Needed: the sliding half of a detent, 200,000 a year, four to each folding drone. It sits in the hinge's barrel, and a spring pushes it on to a cam of glass-filled nylon that turns against it.

Take the pin's axis as datum. The pin is 4.96 mm thick. The barrel's bore is about 10.5 mm where the part slides. Two opposite keys in it are 1.8 mm wide at the bore's end and 1.6 mm where the part slides, their tips at least 4.2 mm from the axis; they must stop it turning, yet let it slide. The cam is 10.2 mm across, with straight grooves right across its face: 1 mm deep, 0.3 mm wide at the bottom, with 40° flanks. The part has to engage them at right angles to the line through the keys. The spring is 8 mm outside and 6 mm inside, and presses with 28 to 37 N.

The arm's stops hold it 4° short of lining up with a groove. The hinge is greased and works from 0 to 40 °C.

It slides under load on steel and nylon, so I choose acetal, injection moulded. The body is a disc 10.1 mm across and 2 mm thick, which gives the spring a flat seat.

One straight ridge crosses the face at right angles to the keys. It is 1.2 mm high, 0.2 mm more than the groove's depth, so the flat faces never meet. Its 0.3 mm tip and 40° flanks match the groove. Stopped 4° short, the ridge bears at its ends; at 28 N and 5 mm radius the flanks hold roughly 0.12 N m before friction.

Two slots, 1.85 mm wide, clear the keys even at their widest. Where the part works that leaves about 0.25 mm of play, which the push of the flank takes up at each stop. The bore is 5.2 mm, so the pin doesn't fight the keys for guidance.

Two flats, 4.5 mm from the axis and 45° from the ridge, take the gate's scar out of the barrel's way.

The model, in build123d:

```python
"""Follower."""

import math
from build123d import *

DRAFT = 1.2
GAP = 0.2
PIN_D = 5
LEAD_IN = 0.3
CAM_D = 10.2
CAM_T = 3
RIDGE_H = 1.2
RIDGE_TIP = 0.3
RAMP = 40
FOLLOWER_T = 2
FOLLOWER_KEY = (1.8, 4.2)
GATE_FLAT, FOLLOWER_GATE = 4.5, 45  # flats on cam and follower keep the gate's scar off the bore: from the axis, and the follower's angle from its ridge
CUT = Mode.SUBTRACT
KEEP = Mode.INTERSECT
UP = (Align.CENTER, Align.CENTER, Align.MIN)


def tan(degrees):
    return math.tan(math.radians(degrees))


def box_plan(x0, x1, y0, y1):
    return [(x0, y0), (x1, y0), (x1, y1), (x0, y1)]


def inset(points, by):
    """A polygon with each side moved inward."""
    ring = [Vector(p) for p in points]
    turn = math.copysign(1, sum(a.cross(b).Z for a, b in zip(ring, ring[1:] + ring[:1])))
    normals = [Vector(0, 0, turn).cross(b - a).normalized() for a, b in zip(ring, ring[1:] + ring[:1])]
    return [tuple(p + (m + n) * (by / (1 + m.dot(n))))[:2] for p, m, n in zip(ring, normals[-1:] + normals, normals)]


def outline(points, blend=0):
    """A closed wire through the points, its corners blended over that length, or each over its own."""
    ring = [Vector(p) for p in points]
    if not blend:
        return Wire.make_polygon(ring)
    blends = blend if isinstance(blend, list) else [blend] * len(ring)
    toward = lambda k, m: ring[k] + (ring[m] - ring[k]).normalized() * min(blends[k], 0.4 * (ring[m] - ring[k]).length)
    edges = []
    for k, corner in enumerate(ring):
        after = (k + 1) % len(ring)
        if blends[k]:
            edges += [Edge.make_bezier(toward(k, k - 1), corner, toward(k, after))]
        edges += [Edge.make_line(toward(k, after), toward(after, k))]
    return Wire(edges)


def lofted(sections, blend=0, ruled=True):
    return Solid.make_loft([outline(s, blend) for s in sections], ruled)


def drafted(plan, z0, z1, draft=DRAFT, blend=0, on=Plane.XY):
    """A prism with that plan at z0, which leans in toward z1."""
    ends = ((plan, z0), (inset(plan, abs(z1 - z0) * tan(draft)), z1))
    return lofted([[on.from_local_coords((*p, z)) for p in points] for points, z in ends], blend)


def block(x0, x1, y0, y1, z0, z1, draft=0, blend=0, on=Plane.XY):
    return drafted(box_plan(x0, x1, y0, y1), z0, z1, draft, blend, on)


FACING_LEFT = Plane.YZ  # sketches read (y, z), and their height is x


def vee(tip_z, height, angle=0):
    """The follower's ridge, or a groove of the cam, right across."""
    half = RIDGE_TIP / 2
    spread = half + height / tan(RAMP)
    return drafted([(-half, tip_z), (half, tip_z), (spread, tip_z + height), (-spread, tip_z + height)], -7, 7, 0, on=Plane(Rot(0, 0, angle) * FACING_LEFT.location))


def gate_flats(angle):
    """One takes the gate; its twin lets the piece go in either way round."""
    return [block(GATE_FLAT, CAM_D, -CAM_D / 2, CAM_D / 2, -RIDGE_H, CAM_T + 1, on=Plane(Rot(0, 0, angle + turn))) for turn in (0, 180)]


width, inner = FOLLOWER_KEY
with BuildPart() as follower:
    add(vee(-RIDGE_H, RIDGE_H))
    Cylinder(CAM_D / 2 - 0.05, 2 * RIDGE_H, mode=KEEP)
    Cylinder(CAM_D / 2 - 0.05, FOLLOWER_T, align=UP)
    with Locations((0, inner + 0.9), (0, -inner - 0.9)):
        Box(width + 0.05, 2, 3 * FOLLOWER_T, mode=CUT)
    chamfer(follower.faces().sort_by(Axis.Z)[-1].edges(), LEAD_IN)
    add(gate_flats(FOLLOWER_GATE), mode=CUT)
    Hole((PIN_D + GAP) / 2)

result = follower.part
```
